Where the end caps of an instrument's aluminium case meet the extrusion, a seal has to close the joint to IP40 and cover its sharp edges; with two joints, that makes 6,000 a year. Case and cap share one outline at the joint: side arcs of 23 mm radius centred 10 mm out and 3.5 mm above the axis, a belly arc of 44 mm, and a flat 21.5 mm above the axis between two small ears. Each ear starts where its side arc has risen to 55° from the horizontal, is rounded to 0.8 mm and drops to the flat at 45°. Metal lands, set in 1 mm from the outline, meet and leave a gap of 0.8 mm outside them. The section over everything may be 80 x 60 mm. The seal is fitted by hand, works at 5 to 60 °C, and comes off again for repairs.

The outline rules out a standard ring, and a flat gasket would leave the edges bare. I mould a T-section in TPE of 60 Shore A, which needs no curing.

The T's web lies in the gap. It is 1 mm thick, so the metal lands stop it at 0.8 mm, a squeeze of 20% whatever the screws do. It reaches 0.9 mm inwards, which leaves 0.1 mm to the lands so that it isn't pinched between them.

The band round the outside is 2.6 mm wide and stands 1.5 mm proud, 69 mm over the sides. It laps 0.8 mm over case and cap, covers both edges and holds the seal in place while the cap is screwed down. Its outer corners are rounded to 1 mm. The mould parts round the crown of the band, so no flash falls on the sealing faces.

The model, in FreeCAD:

```python
"""Seal. A band round the joint, with a web between cap and case; drawn free."""

import math

import FreeCAD as App
import Part
from FreeCAD import Vector

SIDE_R, SIDE_X, SIDE_Z, BELLY_R = 23, 10, 3.5, 44
FLAT_Z, EAR_R, EAR_ANGLE, EAR_FLANK = 21.5, 0.8, 55, 45
SEAL_W, SEAL_PROUD, SEAL_R = 2.6, 1.5, 1
SEAL_WEB = 1
CAP_WALL = 2
LAND_IN = 1


def polar(centre, radius, angle):
    """The point at an angle on a circle."""
    a = math.radians(angle)
    return centre + Vector(radius * math.cos(a), radius * math.sin(a), 0)


def arc(centre, radius, start, end):
    """An arc between two angles."""
    points = [polar(centre, radius, a) for a in (start, (start + end) / 2, end)]
    return Part.Arc(*points).toShape()


def outline(grow=0, ears=True):
    """The case's section, grown all round."""
    meet = math.degrees(math.acos(SIDE_X / (BELLY_R - SIDE_R)))  # where side and belly are tangent
    centre, flat = Vector(SIDE_X, SIDE_Z, 0), FLAT_Z + grow
    side_r = SIDE_R + grow
    if ears:
        corner_r, turn, stop = EAR_R + grow, EAR_ANGLE, 90 + EAR_FLANK
    else:
        corner_r, stop = CAP_WALL, 90
        turn = math.degrees(math.asin((flat - corner_r - SIDE_Z) / (side_r - corner_r)))
    corner = polar(centre, side_r - corner_r, turn)

    half = [arc(centre, side_r, -meet, turn), arc(corner, corner_r, turn, stop)]
    end = polar(corner, corner_r, stop)
    if ears:
        tip = end
        end = Vector(tip.x - (tip.y - flat) / math.tan(math.radians(EAR_FLANK)), flat, 0)
        half.append(Part.LineSegment(tip, end).toShape())
    other = [e.mirror(Vector(0, 0, 0), Vector(1, 0, 0)) for e in reversed(half)]
    top = Part.LineSegment(end, Vector(-end.x, end.y, 0)).toShape()

    start = polar(centre, side_r, -meet)
    belly_y = SIDE_Z + (BELLY_R - SIDE_R) * math.sin(math.radians(meet))
    bottom = Vector(0, belly_y - BELLY_R - grow, 0)
    belly = Part.Arc(Vector(-start.x, start.y, 0), bottom, start).toShape()
    return Part.Face(Part.Wire(half + [top] + other + [belly]))


seal = outline(SEAL_PROUD).translated(Vector(0, 0, -SEAL_W / 2)).extrude(Vector(0, 0, SEAL_W))
rims = [e for e in seal.Edges if abs(abs(e.CenterOfMass.z) - SEAL_W / 2) < 1e-5]
seal = seal.makeFillet(SEAL_R, rims)

for side in (-1, 1):
    section = outline().translated(Vector(0, 0, side * SEAL_WEB / 2))
    seal = seal.cut(section.extrude(Vector(0, 0, side * SEAL_W)))

opening = outline(0.1 - LAND_IN, ears=False).translated(Vector(0, 0, -SEAL_W))
seal = seal.cut(opening.extrude(Vector(0, 0, 2 * SEAL_W)))

result = seal
Part.show(result)
```
